Two of these stand fore and aft inside the fuselage, one a side, and join landing gear, wing fitting and tail structure. Two a year.

Datum: rear face of the front frame, x aft, heights from the deck's top. The rear frame starts at x 454. Both frames are 6 mm plywood with slots 10.4 wide at heights -154 to -124 and -56 to -26. The deck is 6 thick.

The wing fitting stands on the deck's top with M5 bolts at x 96.8 and 332.4. Round each bolt the deck has an opening 24.3 long and 10.4 wide. A bar 4 thick lies under the deck from x 372 aft, with M5 screws at 387, 412 and 437. Behind the rear frame a tie is screwed on from below at height -154, M4, x 470 and 489.

The gear hangs on a 10 mm stud at x 16, height -56, and M6 screws at (172, -152) and (207, -16). Landing brings up to 2.5 kN a side, 4 g flight 1 kN. The shell leaves about 165 below the deck.

All the interfaces lie in one upright plane, so I cut the bearer from plate. The screws into its edges set the thickness: 10 mm leaves 2.5 beside an M5 thread. 7075-T6 makes those threads strong.

As a beam it has strength to spare. With 2.5 kN at midspan the moment is 284 N m; over 141 between the chords that is 2 kN, or under 20 MPa. So five windows with 8 mm corners turn the plate into a truss.

Tabs pass through both frames, where they are glued; all but the lower rear one end flush with the far faces. Two posts 24 wide rise through the deck to its top, so the wing fitting bears on metal and not on plywood. Towards the rear the top edge steps down by 4 to let the bar in under the deck. A nose behind the rear frame takes the tie's screws.

The stud's hole is reamed to 9.97 for a press fit.

CAD program (build123d, mm):

```python
"""Gear bearer. A truss between the wing frames; it carries the gear, the wing mount on two posts through the deck, and the tail boom's chords.

Drawn in side view from the aircraft's nose tip, x aft and y up: the brief's datum lies at x 868, y 70. z is the thickness, from its middle."""

import math
from bisect import bisect
from build123d import *

LEFT, RIGHT = -1, 1
UPPER, LOWER = 1, -1
BOND = 0.15
FRAME_T = 6
FRAME_X = (865, 1325, 1715)
DECK_T, DECK_TOP = 6, 70
DECK_LOW = DECK_TOP - DECK_T
LONGERON_T = 4
LONGERON_X = (1240, 3030)
LONGERON_LOW = DECK_LOW - LONGERON_T
LONGERON_SCREW_X = (1255, 1280, 1305)
TIE_LAP = 38
WING_SHEET, TAIL_SHEET = 0.6, 0.8
WING_FOIL = [(0, 0, 0), (0.005, 0.125, -0.075), (0.02, 0.27, -0.125), (0.05, 0.43, -0.16), (0.1, 0.59, -0.175), (0.2, 0.77, -0.165),
             (0.3, 0.85, -0.145), (0.4, 0.86, -0.125), (0.5, 0.82, -0.105), (0.6, 0.73, -0.085), (0.7, 0.59, -0.065), (0.8, 0.42, -0.045)]
TAIL_FOIL = [(0, 0, 0), (0.005, 0.1, -0.1), (0.02, 0.21, -0.21), (0.05, 0.32, -0.32), (0.1, 0.42, -0.42), (0.2, 0.49, -0.47),
             (0.3, 0.52, -0.435), (0.4, 0.51, -0.4), (0.5, 0.47, -0.365), (0.6, 0.4, -0.33), (0.7, 0.31, -0.295), (0.8, 0.21, -0.26)]
HALF_SPAN, WING_CHORDS, WING_THICKNESS = 3536, (477, 239), (48, 19)
WING_APEX, WING_SWEEP, WING_WASHOUT, WING_DROP = (828, 0, 91), 19.9, (0.5, 2.5), 10
FLAP_EDGES, FLAP_GAP = (430, 1190, 1950, 2710, 3470), 4
FLAP_SERVOS = (760, 1520, 2280, 2830)
FLAP_DROOP = {LEFT: (12, 2, 0, 0), RIGHT: (3, -6, 0, 0)}
SPAR_STUB, SPAR_LAP, REAR_SPAR_JOINT = 18, (2170, 2300), 2130
MAIN_SPAR_T = 15
REAR_SPAR_T = 6
TAIL_SPAN, TAIL_CHORDS, TAIL_THICKNESS = 760, (345, 168), (36, 18)
TAIL_ROOT, TAIL_SWEEP, TAIL_DIHEDRAL, TAIL_INCIDENCE = (2880, 78, 84), 16.2, 35, 4.5
RUDDER_EDGES = (2, 352, 703)
RUDDER_GAP = 3
RUDDER_SERVOS = (205, 425)
RUDDER_DROOP = {LEFT: 8, RIGHT: 0}
EDGE_T = 1.6  # trailing edge
HINGE_DEPTH = 4
FLAP_HINGES, RUDDER_HINGES = (0.06, 0.28, 0.5, 0.72, 0.94), (0.07, 0.55, 0.93)  # shares of their length
FLAP_NOSE = 2.3
SPAR_SETBACK = 3
HORN_T = 4
HORN_BALL = (4, -31)
SERVO_L = 41
SERVO_NOSE = 10
SERVO_MID = SERVO_L / 2 - SERVO_NOSE
ARM_LENGTH = 24
ARM_TOP = 7
BALL_RISE = 5
ROD_LENGTH = 85
HATCH_CENTRE = (SERVO_MID, -22)
HATCH_FRAME_T = 3
HATCH_SEAT = TAIL_SHEET
SHAFT_HEIGHT = 9.9
BEARER_Y, BEARER_T, BEARER_LOW, BEARER_POST = 92, 10, -92, 24
GEAR_STUD = (884, 14)
GEAR_STUD_D = 10
GEAR_SCREWS = [(1040, -82), (1075, 54)]


def blend(rows, at, scale=math.sqrt):
    """The row at this place, on curves that pass through the given rows and never overshoot them."""
    keys, at = [scale(r[0]) for r in rows], scale(at)
    k = min(max(bisect(keys, at) - 1, 0), len(rows) - 2)

    def rate(j):
        return [(b - a) / (keys[j + 1] - keys[j]) for a, b in zip(rows[j], rows[j + 1])]

    def slope(j):
        if j in (0, len(rows) - 1):
            return rate(min(j, len(rows) - 2))
        return [2 * p * q / (p + q) if p * q > 0 else 0 for p, q in zip(rate(j - 1), rate(j))]

    h = keys[k + 1] - keys[k]
    t = (at - keys[k]) / h
    return [(1 + 2 * t) * (1 - t) ** 2 * a + t * (1 - t) ** 2 * h * p + t * t * (3 - 2 * t) * b + t * t * (t - 1) * h * q
            for a, b, p, q in zip(rows[k], rows[k + 1], slope(k), slope(k + 1))][1:]


def solve(error, low, high):
    """Where error changes its sign."""
    rising = error(high) > 0
    for _ in range(36):
        middle = (low + high) / 2
        low, high = (low, middle) if (error(middle) > 0) == rising else (middle, high)
    return (low + high) / 2


def steps(a, b, count):
    return [a + (b - a) * k / count for k in range(count + 1)]


def flip(v):
    return Vector(v.X, -v.Y, v.Z)


def on_side(place, side, flat=False):
    """A right-hand place carried to that side. A flat piece is turned over for it."""
    if side == RIGHT:
        return place
    p = Plane(place)
    return Plane(flip(p.origin), x_dir=flip(p.x_dir), z_dir=flip(p.z_dir) * (-1 if flat else 1)).location


def spot(place, *local):
    return (place * Pos(*local)).position


def axis_of(place, *local):
    return spot(place, *local) - place.position


def closed(*edges):
    """A wire through these edges, with straight lines across the gaps between them."""
    out = []
    for a, b in zip(edges, edges[1:] + edges[:1]):
        out.append(a)
        if (a @ 1 - b @ 0).length > 1e-5:
            out.append(Edge.make_line(a @ 1, b @ 0))
    return Wire(out)


def curve(points):
    return Edge.make_spline([Vector(p) for p in points], parameters=list(range(len(points))))


def rounded(points, radii):
    """A polygon whose corners have these radii."""
    face = Face(Wire.make_polygon([Vector(*p) for p in points]))
    for p, r in zip(points, radii if isinstance(radii, (list, tuple)) else [radii] * len(points)):
        if r:
            face = face.fillet_2d(r, [min(face.vertices(), key=lambda v: math.dist((v.X, v.Y), p))])
    return face


class Panel:
    """A right wing or tail panel, in its own axes: x aft from the root's leading edge, y along the span."""

    def __init__(self, place, skin, span, chords, thickness, foil, sweep, hinge, spar, washout=(0, 0), drop=0, parting=0):
        self.place, self.skin, self.span, self.chords, self.thickness, self.foil = place, skin, span, chords, thickness, foil
        self.sweep, self.hinge, self.spar, self.washout, self.drop = math.tan(math.radians(sweep)), hinge, spar, washout, drop
        aft = Vector(1, 0, math.tan(math.radians(parting)))
        self.mould = Plane((0, 0, 0), x_dir=aft, z_dir=aft.cross(self.nose(span)))
        self.hinge_way = (self.hinge_at(span) - self.hinge_at(0)).normalized()

    def mix(self, ends, y):
        return ends[0] + (ends[1] - ends[0]) * y / self.span

    def nose(self, y):
        return Vector(y * self.sweep, y, -self.drop * y / self.span)

    def chord_at(self, share, y):
        rise = self.mix([c * math.tan(math.radians(a)) for c, a in zip(self.chords, self.washout)], y)
        return self.nose(y) + Vector(self.skin + share * (self.mix(self.chords, y) - self.skin), 0, share * rise)

    def inside(self, share, y, face):
        ordinate = blend(self.foil, share, math.sqrt if share < 0.2 else float)[face == LOWER]
        return self.chord_at(share, y) + Vector(0, 0, ordinate * (self.mix(self.thickness, y) - 2 * self.skin))

    def point(self, share, y, face, out=0):
        """A point so far out from the inner face of a skin."""
        if share == 0:
            return self.inside(0, y, face) - self.mould.x_dir * out
        run = (self.inside(share * 1.001, y, face) - self.inside(share * 0.999, y, face)).normalized()
        return self.inside(share, y, face) + Vector(-run.Z, 0, run.X) * (face * out)

    def share_at(self, x, y):
        return (x - y * self.sweep - self.skin) / (self.mix(self.chords, y) - self.skin)

    def height(self, x, y, face, out=0):
        return self.inside(self.share_at(x, y), y, face).Z + face * out

    def flank(self, y, face, out=0, start=0, end=None):
        return [self.point(s * s, y, face, out) for s in steps(math.sqrt(start), math.sqrt(end or self.hinge), 18)]

    def core(self, y, out, start, end):
        return closed(curve(self.flank(y, UPPER, out, start, end)), curve(self.flank(y, LOWER, out, start, end)[::-1]))

    def hinge_at(self, y):
        return self.inside(self.hinge, y, UPPER) + Vector(0, 0, self.skin - HINGE_DEPTH)

    def line(self, share, y0, y1, aft=0):
        """The place and the length of an upright web along a share of the chord, so far aft of it."""
        a, b = (Vector(self.chord_at(share, y).X, y, 0) for y in (y0, y1))
        way = (b - a).normalized()
        normal = way.cross(Vector(0, 0, 1))
        return Plane(a + normal * aft, x_dir=way, z_dir=normal).location, (b - a).length

    def room(self, points, bond=BOND):
        """The lowest and the highest level that fit between the skins over these points of the plan."""
        return (max(self.height(p.X, p.Y, LOWER, -bond) for p in points), min(self.height(p.X, p.Y, UPPER, -bond) for p in points))

    def on_floor(self, x, y, out=0):
        """A place on the lower skin, square to the hinge line."""
        at = lambda u, v: Vector(u, v, self.height(u, v, LOWER, out))
        up = (at(x + 20, y) - at(x - 20, y)).cross(at(x + 7, y + 20) - at(x - 7, y - 20)).normalized()
        return Plane(at(x, y), x_dir=self.hinge_way.cross(up), z_dir=up).location


TAIL_AXES = Pos(*TAIL_ROOT) * Rot(TAIL_DIHEDRAL, 0, 0)
WING = Panel(Pos(*WING_APEX), WING_SHEET, HALF_SPAN, WING_CHORDS, WING_THICKNESS, WING_FOIL, WING_SWEEP, 0.75, 0.25, WING_WASHOUT, WING_DROP, 3.3)
TAIL = Panel(TAIL_AXES * Rot(0, -TAIL_INCIDENCE, 0), TAIL_SHEET, TAIL_SPAN, TAIL_CHORDS, TAIL_THICKNESS, TAIL_FOIL, TAIL_SWEEP, 0.7, 0.16)


class Web:
    """A spar: a flat web that stands between the skins."""

    def __init__(self, panel, share, y0, y1, thickness, aft=0):
        self.panel, self.thickness = panel, thickness
        self.local, self.length = panel.line(share, y0, y1, aft)
        self.place = panel.place * self.local

    def room(self, s):
        return self.panel.room([spot(self.local, s, 0, k * self.thickness / 2) for k in (-1, 1)])

    def middle(self, s):
        return s, sum(self.room(s)) / 2

    def face_x(self, y, aft):
        a, way = spot(self.local, 0, 0, aft * self.thickness / 2), axis_of(self.local, 1, 0, 0)
        return a.X + way.X * (y - a.Y) / way.Y

    def outline(self):
        (a, b), (c, d) = self.room(0), self.room(self.length)
        return [(0, a), (self.length, c), (self.length, d), (0, b)]

    def hinge_holes(self):
        holes = [spot(self.local.inverse(), *self.panel.hinge_at(y)) for s in SURFACES if s.panel is self.panel and s.side == RIGHT for y in s.hinges]
        return [(p.X, p.Y) for p in holes if 0 < p.X < self.length]


REAR_AFT = -SPAR_SETBACK - REAR_SPAR_T / 2
MAIN_SPAR = Web(WING, WING.spar, SPAR_STUB, SPAR_LAP[1], MAIN_SPAR_T)
REAR_SPAR = Web(WING, WING.hinge, SPAR_STUB, REAR_SPAR_JOINT, REAR_SPAR_T, REAR_AFT)


def linkage(servo, ball, low, high, arm=ARM_LENGTH, rod=ROD_LENGTH):
    """Places of a servo's arm and of the rod from it to a ball."""
    tip = lambda turn: spot(servo * Rot(0, 0, turn), arm, 0, ARM_TOP + BALL_RISE)
    turn = solve(lambda a: (ball - tip(a)).length - rod, low, high)
    way, shaft = (ball - tip(turn)).normalized(), axis_of(servo, 0, 0, 1)
    return servo * Rot(0, 0, turn), Plane(tip(turn), x_dir=way, z_dir=shaft - way * shaft.dot(way)).location


class Surface:
    """A flap or ruddervator with its hinges, horn, link and servo."""

    def __init__(self, name, panel, side, y0, y1, servo_y, droop=0):
        self.name, self.panel, self.side, self.y0, self.y1, self.droop = name, panel, side, y0, y1, droop
        self.hinges = [y0 + (y1 - y0) * share for share in (FLAP_HINGES if panel is WING else RUDDER_HINGES)]
        way, middle = panel.hinge_way, (y0 + y1) / 2
        aft = self.trailing(middle) - panel.hinge_at(middle)
        aft -= way * aft.dot(way)
        level = Plane(panel.hinge_at(y0), x_dir=aft, z_dir=aft.cross(way)).location
        self.neutral = level * Rot(0, math.degrees(math.asin(HINGE_DEPTH / aft.length)), 0)
        self.local = self.neutral * Rot(0, droop, 0)
        self.horn_y = self.run(servo_y)
        ball = (HORN_BALL[0], self.horn_y + HORN_T / 2 + BALL_RISE, HORN_BALL[1])
        forward = Vector(-way.Y, way.X, 0)

        def hatch(ahead):
            p = spot(self.neutral, HORN_BALL[0], self.horn_y, HORN_BALL[1]) + forward * ahead
            return panel.on_floor(p.X, p.Y, HATCH_SEAT)

        reach = lambda ahead: (spot(hatch(ahead), 0, HORN_T / 2 + BALL_RISE, SHAFT_HEIGHT - ARM_LENGTH) - spot(self.neutral, *ball)).length
        self.hatch = hatch(solve(lambda ahead: reach(ahead) - ROD_LENGTH, 60, 100))
        self.servo = self.hatch * Pos(0, HORN_T / 2 - ARM_TOP, SHAFT_HEIGHT) * Rot(-90, 0, 0)
        self.arm, self.rod = linkage(self.servo, spot(self.local, *ball), 50, 130)
        self.horn = self.local * Pos(0, self.horn_y, 0) * Rot(90, 0, 0)
        self.studs = [self.arm * Pos(ARM_LENGTH, 0, ARM_TOP), self.local * Pos(*ball) * Rot(-90, 0, 0) * Pos(0, 0, -BALL_RISE)]
        self.frame = self.hatch * Pos(*HATCH_CENTRE, HATCH_SEAT + BOND + HATCH_FRAME_T / 2)
        self.knuckles = [Plane(panel.hinge_at(y), x_dir=forward, z_dir=forward.cross(way)).location for y in self.hinges]
        self.pivots = [self.local * Pos(0, self.run(y), 0) for y in self.hinges]

    def trailing(self, y):
        return self.panel.chord_at(1, y) + Vector(0, 0, EDGE_T / 2)

    def run(self, y):
        return (self.panel.hinge_at(y) - self.panel.hinge_at(self.y0)).length

    def own(self, point):
        return spot(self.neutral.inverse(), *point)

    def plan(self):
        """Corners of the top face: the nose inboard, the trailing edge inboard and outboard, the nose outboard."""
        ends = []
        for y in (self.y0, self.y1):
            a, b = self.own(self.panel.hinge_at(y)), self.own(self.trailing(y))
            ends.append([(FLAP_NOSE, a.Y + (b.Y - a.Y) * FLAP_NOSE / b.X), (b.X, b.Y)])
        return ends[0] + ends[1][::-1]

    def underside(self):
        a, b = (Vector(*p, HINGE_DEPTH - EDGE_T) for p in self.plan()[1:3])
        c = self.own(self.panel.point(self.panel.hinge, (self.y0 + self.y1) / 2, LOWER, self.panel.skin))
        return Plane(a, z_dir=(c - a).cross(b - a))

    def at(self, local, flat=False):
        return on_side(self.panel.place * local, self.side, flat)


SIDES = {LEFT: "Left", RIGHT: "Right"}
FLAPS = [Surface(f"{SIDES[side]} flap {word}", WING, side, FLAP_EDGES[k] + FLAP_GAP / 2, FLAP_EDGES[k + 1] - FLAP_GAP / 2, FLAP_SERVOS[k], FLAP_DROOP[side][k])
         for side in SIDES for k, word in enumerate(("one", "two", "three", "four"))]
RUDDERS = [Surface(f"{SIDES[side]} {word} ruddervator", TAIL, side, RUDDER_EDGES[k] + RUDDER_GAP / 2, RUDDER_EDGES[k + 1] - RUDDER_GAP / 2, RUDDER_SERVOS[k],
                   RUDDER_DROOP[side])
           for side in SIDES for k, word in enumerate(("inner", "outer"))]
SURFACES = FLAPS + RUDDERS
HEAD = (Align.CENTER, Align.CENTER, Align.MAX)
MOUNT_ARMS = {MAIN_SPAR: (16, 122), REAR_SPAR: (12, 106)}  # wall and half span


def arm_face(web, y, share=0):
    """The station of an arm's face against its spar, or so far through its wall."""
    return WING_APEX[0] + web.face_x(abs(y), -1) - share * MOUNT_ARMS[web][0] / axis_of(web.local, 1, 0, 0).Y


POST_Y = BEARER_Y + BEARER_T / 2
POST_X = [arm_face(web, POST_Y, 0.5) for web in MOUNT_ARMS]
BEARER_TABS = [(-84, -54), (14, 44)]
TIE_X, TIE_TOP = FRAME_X[1] + FRAME_T / 2 + 1, BEARER_TABS[0][0]
TIE_BEARER_X = (TIE_X + 9, TIE_X + 28)
EDGE_THREAD = 9  # depth of the M4 threads in the bearer's lower edge


def edge_taps(part, places):
    """This flat piece with M4 threads in its edge."""
    with BuildPart(mode=Mode.PRIVATE) as tapped:
        add(part)
        with Locations(*places):
            Cylinder(2, EDGE_THREAD, align=HEAD, mode=Mode.SUBTRACT)
            Cylinder(1.65, EDGE_THREAD + 2.1, align=HEAD, mode=Mode.SUBTRACT)
    return tapped.part


BEARER_TAPS = [Pos(x, TIE_TOP) * Rot(90, 0, 0) for x in TIE_BEARER_X]
POST_THREAD = 13
BEARER_THREADS = [(x, DECK_TOP) for x in POST_X] + [(x, LONGERON_LOW) for x in LONGERON_SCREW_X]
BEARER_WINDOWS = [[(898, -78), (1022, -78), (946, 48), (898, 48)], [(966, 48), (1038, -68), (1066, -68), (1066, 48)], [(1084, 48), (1084, -66), (1196, 48)],
                  [(1098, -78), (1290, -78), (1216, 42)], [(1240, 38), (1306, -68), (1306, 38)]]


def aft(x, y=0, z=0):
    return Pos(x, y, z) * Rot(0, 90, 0)


x0, x1, (low, high) = FRAME_X[0] + FRAME_T / 2, FRAME_X[1] - FRAME_T / 2, BEARER_TABS[0]
with BuildPart() as bearer:
    with BuildSketch():
        Polygon((x0, BEARER_LOW), (x1, BEARER_LOW), (x1, LONGERON_LOW), (LONGERON_X[0] - 1, LONGERON_LOW), (LONGERON_X[0] - 1, DECK_LOW), (x0, DECK_LOW),
                align=None)
        with Locations(*[((x0 + x1) / 2, sum(z) / 2) for z in BEARER_TABS]):
            Rectangle(x1 - x0 + 2 * FRAME_T, high - low)
        Polygon((x1, low), (TIE_X + TIE_LAP, low), (TIE_X + TIE_LAP, low + 16), (TIE_X, high), (x1, high), align=None)
        with Locations(*[(x, DECK_LOW) for x in POST_X]):
            Rectangle(BEARER_POST, 2 * DECK_T)
        for window in BEARER_WINDOWS:
            add(rounded(window, 8), mode=Mode.SUBTRACT)
        for holes, d in ((GEAR_SCREWS, 6), ([GEAR_STUD], GEAR_STUD_D - 0.03)):
            with Locations(*holes):
                Circle(d / 2, mode=Mode.SUBTRACT)
    extrude(amount=BEARER_T / 2, both=True)
    with Locations(*[Pos(*at) * Rot(-90, 0, 0) for at in BEARER_THREADS]):
        Cylinder(2.5, POST_THREAD, align=HEAD, mode=Mode.SUBTRACT)
        Cylinder(2.1, POST_THREAD + 2.4, align=HEAD, mode=Mode.SUBTRACT)

result = edge_taps(bearer.part, BEARER_TAPS)
```
